This cover closes a greased worm gearbox in the right-hand track drive of a window robot and holds the worm's bearing. Origin: the worm wheel's axis, in the housing's joint face; x runs along the worm, depth goes into the cover. The wheel is 19.3 mm across and 6 wide, its middle 5 deep, and turns on a 3 mm pin that ends 11 deep. The worm, 8.2 mm across, lies at y = −12.6, 5 deep; its 9 × 4 mm ball bearing spans x = 9 to 13 and brings 30 N of thrust either way and 11 N sideways. The housing has hollow 4 mm dowels, 1 mm high, at (14.6, −2) and (2, −22.2), which take 2.2 mm thread-forming screws, and its motor flange closes the side at x = −12. The heads of two motor screws, 5 mm across, stand 2.1 mm in from the flange at y = −4.6 and −20.6, 5 deep. A saddle on the housing, 8.2 mm wide, reaches 2.5 deep between x = 10 and 12 and keeps the bearing down. 30,000 a year are needed.

The worm's centre distance depends on this piece, so I mould it in nylon with 30 % glass, which is stiff and stands grease.

The shell is 1.5 mm thick and follows wheel and worm closely, to hold the grease near the teeth. It is open toward the joint face and the motor flange, so one straight core forms the inside.

The bearing drops into a U-shaped pocket, 9.02 mm wide, whose end walls hold the outer ring with 0.1 mm to spare each way at the joint face and almost none at the tapered bottom. They take the 30 N of thrust. A narrower relief beyond them keeps the turning inner ring free.

A boss with a blind 3.05 mm hole holds the pin's end, and its face stops 0.2 mm short of the wheel. Two ears, 3 mm thick, fit over the dowels with 4.04 mm recesses and a lead-in, so dowels set the position and the screws through them only clamp.

CAD program (build123d, mm):

```python
"""Right gear cover. The worm wheel's axis is at x = 30, y = 0, the joint face at z = -9.5, and depth runs toward -z."""

import math
from functools import cache
from build123d import *

DRAFT = 0.6
SMALL = (2.2, 1.75, 2.5, 5)
AXLE = 30
MODULE = 0.6
WORM_WHEEL_TEETH = 30
WORM_PITCH_D = 7
WORM_Z = -14.5
WORM_WHEEL_W = 6
LEAD_ANGLE = math.degrees(math.asin(MODULE / WORM_PITCH_D))
WORM_WHEEL_R = MODULE * WORM_WHEEL_TEETH / 2 / math.cos(math.radians(LEAD_ANGLE))
WORM_Y = -round(WORM_WHEEL_R + WORM_PITCH_D / 2 + 0.05, 1)
MOTOR_X = 15.5
MOTOR_FLANGE_T = 2.5
BEARING_D = 9
BEARING_W = 4
BEARING_Z = 9
BEARING_X = AXLE + BEARING_Z
BOX_R, BOX_SPLIT, BOX_END, BOX_T, BOX_NOSE, NOSE_R = 11.7, -9.5, -20.8, 1.5, 45, 6.4  # gearbox
BOX_EARS, EAR_T, DOWEL_D, DOWEL_H = [(44.6, -2), (32, -22.2)], 3, 4, 1
PIN_D = 3
PIN_Z = -20.5
BOTTOM = (Align.CENTER, Align.CENTER, Align.MIN)


def level(z):
    return Plane.XY.offset(z)


def lean(height, draft=DRAFT):
    return abs(height) * math.tan(math.radians(draft))


def span(x0, x1, y0, y1, r=0, mode=Mode.ADD):
    """A rectangle by its edges."""
    with Locations(((x0 + x1) / 2, (y0 + y1) / 2)):
        if r:
            RectangleRounded(abs(x1 - x0), abs(y1 - y0), r, mode=mode)
        else:
            Rectangle(abs(x1 - x0), abs(y1 - y0), mode=mode)


def drafted(amount, draft=DRAFT, mode=Mode.ADD, outline=None):
    """Extrudes the last sketch; its sides lean in by the draft, or out if that is negative."""
    straight = extrude(outline, amount, dir=(0, 0, 1), mode=Mode.PRIVATE)
    bodies = []
    for solid in straight.solids():
        root = solid.faces().filter_by(Plane.XY).sort_by(Axis.Z)[0 if amount > 0 else -1]
        sides = solid.faces().filter_by(Plane.XY, reverse=True)
        bodies.append(solid.draft(sides, Plane(root.center(), z_dir=(0, 0, amount)), draft))
    add(bodies, mode=mode)


def studs(places, d, z0, z1, draft=DRAFT, mode=Mode.ADD):
    """Round posts or cored holes, d across at z0 and narrowing toward z1."""
    radii = (d / 2, d / 2 - lean(z1 - z0, draft))[::1 if z1 > z0 else -1]
    with Locations(*[(x, y, min(z0, z1)) for x, y in places]):
        if draft:
            Cone(*radii, abs(z1 - z0), align=BOTTOM, mode=mode)
        else:
            Cylinder(d / 2, abs(z1 - z0), align=BOTTOM, mode=mode)


def holes(places, d, z0, z1, draft=0):
    studs(places, d, z0, z1, draft, Mode.SUBTRACT)


def u_shape(x, z, d, top):
    """A round-bottomed notch that widens a little toward its top."""
    with Locations((x, z)):
        Circle(d / 2)
    flare = d / 2 + lean(top - z, 1)
    Polygon((x - d / 2, z), (x + d / 2, z), (x + flare, top), (x - flare, top), align=None)


DRIVE = [(AXLE, 0)]


def gearbox_outline(inset, start):
    with BuildSketch() as outline:
        with Locations(*DRIVE):
            Circle(BOX_R - inset)
        span(start, AXLE + BOX_R - inset, WORM_Y, BOX_T - inset)
        span(start, BOX_NOSE - inset, WORM_Y - NOSE_R + inset, WORM_Y + NOSE_R - inset)
        span(start, MOTOR_X + 9 - inset, WORM_Y - 12.7 + inset, 0)
    return outline.sketch


def gearbox_ears():
    r = SMALL[3] / 2 + 0.3
    (x0, y0), (x1, y1) = BOX_EARS
    with Locations(*BOX_EARS):
        Circle(r)
    span(x0 - 3.6, x0, y0 - r, y0 + r)
    span(x1 - r, x1 + r, y1, y1 + 3.9)


def gearbox_room():
    """The inside of the gear cover, open toward the motor's flange."""
    with BuildPart() as room:
        with BuildSketch(level(BOX_SPLIT)):
            add(gearbox_outline(BOX_T, MOTOR_X))
        drafted(BOX_END + BOX_T - BOX_SPLIT)
    return room.part


def bearing_pocket():
    """The seat of the worm's bearing in the gear cover: it holds the outer ring both ways, and clears the inner one."""
    with BuildPart() as pocket:
        with BuildSketch(level(BOX_SPLIT)):
            span(BEARING_X - 0.1, BEARING_X + BEARING_W + 0.1, WORM_Y - NOSE_R, WORM_Y + NOSE_R)
        drafted(BOX_END - BOX_SPLIT)
        with BuildSketch(Plane.YZ.offset(BEARING_X)):
            u_shape(WORM_Y, WORM_Z, BEARING_D + 0.02, BOX_SPLIT)
        extrude(amount=2 * BEARING_W, both=True, mode=Mode.INTERSECT)
    with BuildPart() as relief:
        with BuildSketch(level(BOX_SPLIT)):
            span(BEARING_X - 2, BEARING_X + BEARING_W + 0.6, WORM_Y - NOSE_R, WORM_Y + NOSE_R)
        drafted(BOX_END - BOX_SPLIT)
        with BuildSketch(Plane.YZ.offset(BEARING_X)):
            u_shape(WORM_Y, WORM_Z, BEARING_D - 2.2, BOX_SPLIT)
        extrude(amount=2 * BEARING_W, both=True, mode=Mode.INTERSECT)
        add(pocket.part)
    return relief.part


@cache
def make_right_gear_cover():
    start = MOTOR_X + MOTOR_FLANGE_T + 0.15
    with BuildPart() as cover:
        with BuildSketch(level(BOX_SPLIT)):
            add(gearbox_outline(0, start))
        drafted(BOX_END - BOX_SPLIT)
        with BuildSketch(level(BOX_SPLIT)):
            gearbox_ears()
        drafted(-EAR_T)
        add(gearbox_room(), mode=Mode.SUBTRACT)
        with BuildSketch(level(BOX_END + BOX_T)):
            span(BEARING_X - 1.4, BOX_NOSE - 1, WORM_Y - NOSE_R + 0.3, WORM_Y + NOSE_R - 0.3)
        drafted(BOX_SPLIT - BOX_END - BOX_T)
        add(bearing_pocket(), mode=Mode.SUBTRACT)
        studs(DRIVE, 6.4, BOX_END + BOX_T, WORM_Z - WORM_WHEEL_W / 2 - 0.2)
        studs(DRIVE, 6, BOX_END, PIN_Z - 1.3)
        holes(DRIVE, PIN_D + 0.05, WORM_Z, PIN_Z - 0.1)
        holes(BOX_EARS, DOWEL_D + 0.04, BOX_SPLIT, BOX_SPLIT - DOWEL_H - 0.2)
        holes(BOX_EARS, DOWEL_D + 0.6, BOX_SPLIT, BOX_SPLIT - 0.3, 45)
        holes(BOX_EARS, SMALL[2], BOX_SPLIT, BOX_SPLIT - EAR_T)
    return cover.part


result = make_right_gear_cover()
```
